A palletizing robot's wrist hangs on a pin between the two prongs of its arm, and swings through 135°. Measured from the middle, the wrist's tongue reaches 18 mm to each side and has a bore of 19.97 mm, in which the pin must sit fast. Each prong holds a bronze bush with a bore of 20.06 mm and a length of 16.8 mm; its flange, 28 mm in diameter, ends 34.9 mm from the middle. The pin must also keep the prongs together. With the load, the linkage and hard braking, the pin carries up to 1,000 N across its axis. The linkage's rod pulls the wrist 45 mm to one side of the middle, outside the prongs. Dust is present, grease is not. One pin per robot makes 40 a year.

The pin turns with the wrist and runs in the bushes, so one diameter serves both: 20.009 mm is tight by 0.04 mm in the tongue and free by 0.05 mm in the bushes. It is turned from C45, hardened and ground, since dry bronze bushes need a hard, smooth journal.

A 34 mm head, 4 mm thick, covers one bush flange; a smaller step of 22 mm tops it. At the other end a retaining ring sits in a groove 19 mm in diameter. Head and groove are 70 mm apart, and the ring can move 0.1 mm in its groove, which leaves 0.3 mm of play over the flanges. The tip ends 38.5 mm from the middle.

The bushes' middles lie 26 mm from the wrist's middle, and the rod pulls outside them, so the bush on its side carries the most. If the whole load were the rod's, that bush would carry 1,000 x (45 + 26) / 52 = 1,365 N on 20 x 15.9 mm, or 4.3 MPa. The pin then bends with less than 1,365 x 26 = 35,500 N mm, which gives 45 MPa at most. Wear decides the diameter here, not strength.

The part in build123d (millimetres):

```python
"""Wrist pin."""

from build123d import *

LEAD_IN = 0.5
K6 = 0.009
SNAP_RINGS = {25: (23.9, 1.2, 3, 4.4), 20: (19, 1.2, 2.6, 4), 10: (9.6, 1, 1.8, 3.3)}  # DIN 471: groove, thickness, width, height of the lugs
ARM_Z = 34
LINK_GAP = 1
PIN_TIP = 3.5


def outline(points, plane=Plane.XY):
    """A sketch through corners (u, v) or (u, v, radius)."""
    with BuildSketch() as s:
        flat = [q[:2] for q in points]
        clockwise = sum(a[0] * b[1] - a[1] * b[0] for a, b in zip(flat, flat[1:] + flat[:1])) < 0
        Polygon(*(flat[::-1] if clockwise else flat), align=None)
        for u, v, r in (q for q in points if len(q) == 3):
            fillet(s.vertices().sort_by_distance((u, v, 0))[0], r)
    return plane * s.sketch


def turned(p, *points):
    """Revolves corners (r, z) or (r, z, chamfer) about z, and notes the profile for the lathe."""
    p.profile = []
    for before, corner, after in zip(points[-1:] + points[:-1], points, points[1:] + points[:1]):
        at = Vector(corner[:2])
        ends = [at + (Vector(q[:2]) - at).normalized() * corner[2] for q in (before, after)] if len(corner) == 3 else [at]
        p.profile += [(q.X, q.Y) for q in ends]
    revolve(outline(p.profile, Plane.XZ), Axis.Z)


def finished(p, **notes):
    part = p.part
    part.bores, part.profile = getattr(p, "bores", []), getattr(p, "profile", None)
    vars(part).update(notes)
    return part


def ring_groove(shaft, r, z):
    """Corners of the groove for a snap ring that bears upward on z, in a shaft of radius r; they run upward."""
    groove, t, _, _ = SNAP_RINGS[shaft]
    return [(r, z - t - 0.1), (groove / 2, z - t - 0.1), (groove / 2, z), (r, z)]


def pin_head(z, *tiers):
    """Corners of a head over z, in tiers of (diameter, height)."""
    points = []
    for d, height in tiers:
        points += [(d / 2, z), (d / 2, z + height, 1)]
        z += height
    return points + [(0, z)]


def ringed_pin(d, play, grip, *head):
    """A pin under a head at z = 0, with the groove for a snap ring."""
    r, tip = (d - play) / 2, -grip - PIN_TIP
    with BuildPart() as p:
        turned(p, (0, tip), (r, tip, LEAD_IN), *ring_groove(d, r, -grip), (r, 0), *pin_head(0, *head))
    return finished(p)


result = ringed_pin(20, -K6, 2 * (ARM_Z + LINK_GAP), (34, 4), (22, 6))
```
